Design the piece that holds a table's leg upright on its foot plate, in a workshop where the floor gets wiped. The leg is a 90 × 90 mm aluminium profile with 3 mm corner radii, standing on the centre of a 180 mm square steel plate, 6 mm thick; each face has slots 22.5 mm either side of its middle, for double M8 nuts with threads 45 mm apart. Floor anchors with 24 mm washers sit 67.5 mm from the centre both ways, and a robot on the table can lift one leg with 273 N·m / 0.36 m = 760 N when its brake slips; we need 1,200 a year.

The leg already stands on the plate, so this piece only has to stop it from lifting and leaning. I bend a channel from 3 mm S235, which welds straight to the steel plate, and let it wrap three sides of the leg. Bare S235 would rust on a wiped floor, so shoe and plate are painted after welding.

The inside is 90.6 mm wide: 0.3 mm of play on each flank lets the leg drop in, and the screws then draw it against the web. The inner bend radius is 3 mm, the same as the profile's corner, so the leg seats flat. Outside, the channel is 96.6 mm wide and ends 48.3 mm from the centre, clear of the anchor washers, which begin at 55.5 mm.

It is 90 mm high. That fits two rows of 9 mm holes, 45 mm apart to suit the double nuts, in line with both slots. Two screws share the 760 N at 380 N each. The slots run upright, so only friction keeps the leg from lifting: tightened to 10 N·m, an M8 screw clamps with about 10 / (0.2 × 0.008) = 6,250 N, and at a friction of 0.15 that holds 940 N.

The part in CadQuery (millimetres):

```python
"""Wide shoe. It stands on the plate at z = 0; the leg's face lies on y = 0, and the plate's centre at y = 45."""

import cadquery as cq

CLEARANCE = {2: 2.4, 3: 3.4, 4: 4.5, 5: 5.5, 6: 6.6, 8: 9, 10: 11}
GRID = 45
PROFILE_CORNER = 3
SHOE_T, SHOE_H, SHOE_PLAY = 3, 90, 0.3


def channel(width, height, t, r, length):
    """A bent U of sheet: outside sizes, its back on the plane's X axis."""
    outside = (
        cq.Workplane("XY")
        .box(width, height, length, centered=(True, False, False))
        .faces("<Y").edges("|Z").fillet(r + t)
    )
    inside = (
        cq.Workplane("XY", origin=(0, t, 0))
        .box(width - 2 * t, height - t, length, centered=(True, False, False))
        .faces("<Y").edges("|Z").fillet(r)
    )
    return outside.cut(inside)


size = 2 * GRID

part = channel(
    size + 2 * (SHOE_T + SHOE_PLAY), size + SHOE_T, SHOE_T, PROFILE_CORNER, SHOE_H
).translate((0, -SHOE_T, 0))

holes = (
    cq.Workplane("XZ", origin=(0, 0, size / 2))
    .rarray(GRID, GRID, 2, 2)
    .circle(CLEARANCE[8] / 2)
    .extrude(SHOE_T)
)

result = part.cut(holes)
```
